- 2,000 a year: one closes the top of a busbar chamber and one, turned over, the bottom. Indoors, IP42.
- Datum: x from the back's outer face, y from mid-length, depth from the panel's outer face.
- Back and end walls, 1.6 thick, have inner faces at x 1.6 and y ±448.4; their edges finish flush with the panel.
- The end walls turn in at the front as rims with their face at x 200, then forward as a sealing lip to x 206.4. The panel continues both along an opening whose edge is 20 deep.
- A gland plate of aluminium, 868 x 175, lies on a gasket with its middle at x 92.5, y 10. Fourteen M6 screws hold it, in two rows 153 apart at 134 pitch.
- Gland locknuts below the plate fill x 29 to 156, y -406 to 430.
- Single-core cables carry 500 A; no steel may close round one phase. Cables hang 300 N on the lower plate.

A steel hole round each single-core cable would heat up at 500 A, so all cables share one window, 133 x 842, under the aluminium plate. The window runs from x 26 to 159 and from y -411 to 431, just outside the locknuts. Its corners have a radius of 25, to spread the cables' weight into the sheet.

The panel is a pan of 1.6 mm DC01, laser cut and folded. Flanges 18 deep lap the back and end walls for spot welds. At the front it turns down 20 as a rim and forward 6.4 as a lip, in line with those of the end walls, and the rim's ends are mitred to meet theirs.

Fourteen holes of 8.75 take clinched M6 nuts, because 1.6 sheet is too thin for a useful thread. Their rows stand 10 outside the window.

The window sits 10 off the middle, towards the end where the locknuts reach furthest. Turned over, the same panel serves the bottom, with that end reversed.

CAD program (CadQuery, mm):

```python
"""Panel. Top or bottom of the body, a pan that lies flush between the back and end walls; its outer face is z = 0."""

import cadquery as cq

SHEET = 1.6
FOLD = 2 * SHEET  # outside radius of a bend in sheet
SEAM = 0.2  # root gap at welded corners
DEPTH = 200
LENGTH = 900
RIM = 20
LIP = 8  # from the rim's rear face
RIM_REAR = DEPTH - SHEET
LIP_TIP = RIM_REAR + LIP
OPENING_Y = LENGTH / 2 - RIM
END_INSIDE = LENGTH / 2 - SHEET
PANEL_FLANGE = 18  # top and bottom lap the back and the end walls
PANEL_Y = LENGTH / 2 - FOLD - SEAM  # where their long bends end
PANEL_RELIEF = SHEET  # beside their end flanges
GLAND_X, GLAND_Y = 92.5, 10  # the upper plate's middle; it reaches further at the end where the locknuts do
GLAND_WINDOW = (133, 842)
WINDOW_CORNER = 25  # spreads the cables' weight into the panel
GLAND_SCREWS = (153, 134, 2, 7)  # pitches and counts
CLINCH_SHANK = 8.75


def folded(points, thickness):
    """Section of a sheet with square bends. One face runs through the points; the metal lies to its left."""
    line = [cq.Vector(*p) for p in points]
    ways = [(b - a).normalized() for a, b in zip(line, line[1:])]
    left = [cq.Vector(), *(cq.Vector(-w.y, w.x) * thickness for w in ways), cq.Vector()]
    other = [p + a + b for p, a, b in zip(line, left, left[1:])]
    section = cq.Sketch().polygon([*line, *other[::-1], line[0]])
    for near, far, a, b in zip(line[1:], other[1:], ways, ways[1:]):
        inner, outer = (far, near) if a.cross(b).z > 0 else (near, far)
        for corner, radius in ((inner, thickness), (outer, 2 * thickness)):
            nearest = cq.selectors.NearestToPointSelector(corner.toTuple())
            section = section.reset().vertices(nearest).fillet(radius)
    return section.reset()


PANEL_SECTION = [(LIP_TIP, SHEET - RIM), (DEPTH, SHEET - RIM), (DEPTH, 0), (SHEET, 0), (SHEET, -PANEL_FLANGE)]
PANEL_ENDS = [(END_INSIDE, -PANEL_FLANGE), (END_INSIDE, 0), (-END_INSIDE, 0), (-END_INSIDE, -PANEL_FLANGE)]

deck = DEPTH - SHEET - 2 * FOLD
panel = cq.Workplane("XZ").placeSketch(folded(PANEL_SECTION, SHEET)).extrude(PANEL_Y, both=True)

# notches for the end flanges and their reliefs
notch = cq.Workplane(origin=(SHEET + FOLD, END_INSIDE - FOLD - PANEL_RELIEF / 2, -SHEET)).box(
    deck, FOLD, SHEET, centered=False
)
panel = panel.cut(notch).cut(notch.mirror("XZ"))

ends = (
    cq.Workplane("YZ", origin=(SHEET + FOLD + PANEL_RELIEF, 0, 0))
    .placeSketch(folded(PANEL_ENDS, SHEET))
    .extrude(deck - 2 * PANEL_RELIEF)
)
panel = panel.union(ends)

# mitres of the rim
mitre = (
    cq.Workplane("YZ", origin=(RIM_REAR, 0, 0))
    .polyline(
        [
            (OPENING_Y + FOLD - SEAM, -RIM),
            (PANEL_Y, -RIM),
            (PANEL_Y, -FOLD),
            (OPENING_Y + FOLD - SEAM, FOLD - RIM),
        ]
    )
    .close()
    .extrude(LIP)
)
panel = panel.cut(mitre).cut(mitre.mirror("XZ"))

# cable window and seats of the clinch nuts
gland = cq.Workplane(origin=(GLAND_X, GLAND_Y, 0))
window = gland.rect(*GLAND_WINDOW).extrude(-SHEET).edges("|Z").fillet(WINDOW_CORNER)
seats = gland.rarray(*GLAND_SCREWS).circle(CLINCH_SHANK / 2).extrude(-SHEET)
panel = panel.cut(window).cut(seats)

result = panel
```
